Each of the drone's two tail panels needs a spar to carry it on the boom, which makes 120 a year.

Measure outward from the boom's axis. The boom is a tube 17.46 mm outside with a 0.7 mm wall, and it can be drilled to suit. The hollow panel starts at 12 mm and ends at 343 mm. Along the spar's line it is at least 16 mm thick outside, out to 190 mm. It has thin ribs at 112, 178 and 250 mm, which can be bored to suit and bonded. Both spars pass right through the boom, and their axes cross its centreline only 9 mm apart along its length.

The air load is 13 N square to the panel, acting at about 175 mm. The spar is enclosed, and every gram here counts against the balance.

With the axes 9 mm apart, the two spars must be under 9 mm thick to pass each other. At 6.35 mm they leave 2.65 mm between them and keep the boom's holes small.

Bending is greatest at the boom's outer wall: 13 N x 166 mm = 2.2 N m. A 6.35 x 0.7 mm tube has a section modulus of 15.9 mm³, so it sees about 136 MPa. 7075-T6 yields at about 455, which makes a thicker wall needless weight.

The inner end lies at −9.2 mm, just beyond the far wall at −8.7, so the spar bears in both walls and holds the panel as a lever would. The outer end is at 182 mm, just past the second rib; the bending beyond that is small enough for the panel's shell.

It is stock tube sawn to 191.2 mm and left bare for bonding.

The model, in CadQuery:

```python
"""Tail spar."""

import cadquery as cq

TAIL_SPAR_D = 6.35
TAIL_SPAR = (-9.2, 182)
TAIL_SPAR_WALL = 0.7


def tube(d, wall, start, end):
    """A tube along x."""
    return (
        cq.Workplane("YZ")
        .workplane(offset=start)
        .circle(d / 2)
        .circle(d / 2 - wall)
        .extrude(end - start)
    )


result = tube(TAIL_SPAR_D, TAIL_SPAR_WALL, *TAIL_SPAR)
```
